- Keeps dust out of a cylinder's air port in store and transit; the fitter pulls it out by hand and throws it away.
- The port is a G3/8 thread with crests at 15 mm diameter, at least 12 mm deep.
- Round its mouth is a sealing seat, 23 mm in diameter and sunk 0.5 mm below the flat port face. It must not be scratched.
- The flat port face ends 16 mm from the port's axis at the nearer side, and 14.5 mm from it towards the cylinder's end. Past both edges the metal falls away.
- It has to stay in when the carton is shaken, without tools or turning.
- No pressure, no load but the pull.
- 40,000 a year.

A threaded plug would take time to screw in and out, so this one pushes in. LDPE is soft enough to give way at the thread and cannot scratch the seat.

A skirt of 14.7 mm, 6 mm long with a 1 mm wall, enters freely. Eight thin ribs on it reach 15.6 mm, so the thread's crests bite 0.3 mm into each. The ribs taper over their first 2.5 mm to start easily.

The 23 mm flange covers the sealing seat. From it a tab, 15 mm wide, reaches 23 mm from the axis and ends in a raised bar for the fingers. Underneath it is flat, so the plug goes in with its tab towards one of the two near edges of the port face: pointed straight at them it reaches 7 or 8.5 mm past, and a fingernail gets under it. The tab has a window. Flange and tab are 1 mm thick like the skirt, which fills and cools evenly, and 0.5 degrees of draft frees the skirt from the mould.

CAD program (CadQuery, mm):

```python
"""Shipping plug. z = 0 lies on the port face; the tab points to +x."""

from math import radians, tan
import cadquery as cq

PORT_DRILL = 15
PLUG_D, PLUG_T = 23, 1
TAB_W, TAB_L, TAB_R, TAB_BLEND, GRIP_W, GRIP_H = 15, 23, 2.5, 6, 1.2, 0.8
WINDOW_W, WINDOW_L, WINDOW_AT = 5.5, 4.5, 14.25
SKIRT_D, SKIRT_L, SKIRT_DRAFT = PORT_DRILL - 0.3, 6, 0.5
RIBS, RIB_D, RIB_W, RIB_LEAD_L = 8, PORT_DRILL + 0.6, 0.8, 2.5  # the crests of the G3/8 thread bite 0.3 into these ribs


def turned(*outline):
    """An outline of (diameter, z) points, revolved about z."""
    points = [(d / 2, z) for d, z in outline]
    return cq.Workplane("XZ").polyline(points).close().revolve(360, (0, 0, 0), (0, 1, 0))


def plug_rib():
    root = (SKIRT_D - PLUG_T) / 2
    return (
        cq.Workplane("XZ")
        .polyline([(root, 0), (root, -SKIRT_L), (RIB_D / 2, RIB_LEAD_L - SKIRT_L), (RIB_D / 2, 0)])
        .close()
        .extrude(RIB_W / 2, both=True)
    )


tab = (
    cq.Workplane("XY")
    .box(TAB_L, TAB_W, PLUG_T, centered=(False, True, False))
    .edges("|Z and >X")
    .fillet(TAB_R)
)
window = cq.Workplane("XY").center(WINDOW_AT, 0).rect(WINDOW_L, WINDOW_W).extrude(PLUG_T)
grip = (
    cq.Workplane("XY", origin=(TAB_L - GRIP_W, 0, PLUG_T))
    .slot2D(TAB_W - TAB_R, GRIP_W, 90)
    .extrude(GRIP_H, taper=10)
)
draft = 2 * SKIRT_L * tan(radians(SKIRT_DRAFT))
skirt = turned(
    (SKIRT_D, 0),
    (SKIRT_D - 2 * PLUG_T - draft, 0),
    (SKIRT_D - 2 * PLUG_T, -SKIRT_L),
    (SKIRT_D - draft, -SKIRT_L),
)

plug = (
    cq.Workplane("XY")
    .circle(PLUG_D / 2)
    .extrude(PLUG_T)
    .union(tab)
    .edges("|Z")
    .edges("<X")
    .fillet(TAB_BLEND)
    .cut(window)
    .union(grip)
    .union(skirt)
)
rib = plug_rib()
for i in range(RIBS):
    plug = plug.union(rib.rotate((0, 0, 0), (0, 0, 1), i * 360 / RIBS))

result = plug
```
